Stacked 18 mm high, these sheets form the fixed core of a 14-pole, 50 Hz fan motor whose rotor turns round the outside in a bore of 130.6 mm, with a radial gap of 0.3 mm. The stack is pressed onto a 20 mm knurled shaft and holds two windings of 14 coils each in 0.28 mm copper wire, set half a pole apart; neighbouring coils share a slot, which makes 710 wires in each main slot and 620 in each auxiliary one, laid in from outside by a flyer. About 3.6 million sheets are needed a year.

The core carries alternating flux, so it is stamped from 0.5 mm electrical steel with an insulating coat, 36 sheets to a stack. The outside is 130 mm, which leaves the 0.3 mm gap.

Each slot is a 12 mm circle. Lined to 11.5 mm it offers 104 mm², and 710 wires fill 44 mm² of that with copper, about 42 %. All 28 slots on one circle of 58 mm radius would leave teeth 1 mm wide. The 14 main slots therefore lie at 58 mm and the 14 auxiliary slots between them at 44 mm, which leaves about 6 mm of iron between neighbouring circles. Every slot opens outward through a 3 mm mouth for the flyer's wire.

Four 4.1 mm holes at 26 mm radius take the stack's rivets. Four 12 mm vents lie between them, and still leave 6 mm of iron to the nearest slot.

The part in FreeCAD (millimetres):

```python
"""Stator lamination."""

import FreeCAD as App
import Part
from FreeCAD import Vector

LAM_T = 0.5
STATOR_R = 65
STATOR_BORE = 20
POLES, SLOT_D, SLOT_MOUTH, MAIN_R, AUX_R = 14, 12, 3, 58, 44
POLE = 360 / POLES
STACK_HOLE_R = 26
STACK_RIVET_HOLE = 4.1
VENT_D = 12


def polar_array(shape, start, count):
    return [
        shape.rotated(Vector(0, 0, 0), Vector(0, 0, 1), start + i * 360 / count)
        for i in range(count)
    ]


lamination = Part.makeCylinder(STATOR_R, LAM_T).cut(
    Part.makeCylinder(STATOR_BORE / 2, LAM_T)
)

for radius, start in ((MAIN_R, 0), (AUX_R, POLE / 2)):
    slot = Part.makeCylinder(SLOT_D / 2, LAM_T, Vector(radius, 0, 0))
    mouth = Part.makeBox(
        STATOR_R, SLOT_MOUTH, LAM_T, Vector(radius, -SLOT_MOUTH / 2, 0)
    )
    lamination = lamination.cut(polar_array(slot.fuse(mouth), start, POLES))

for d, start in ((STACK_RIVET_HOLE, 0), (VENT_D, 45)):
    hole = Part.makeCylinder(d / 2, LAM_T, Vector(STACK_HOLE_R, 0, 0))
    lamination = lamination.cut(polar_array(hole, start, 4))

result = lamination
Part.show(result)
```
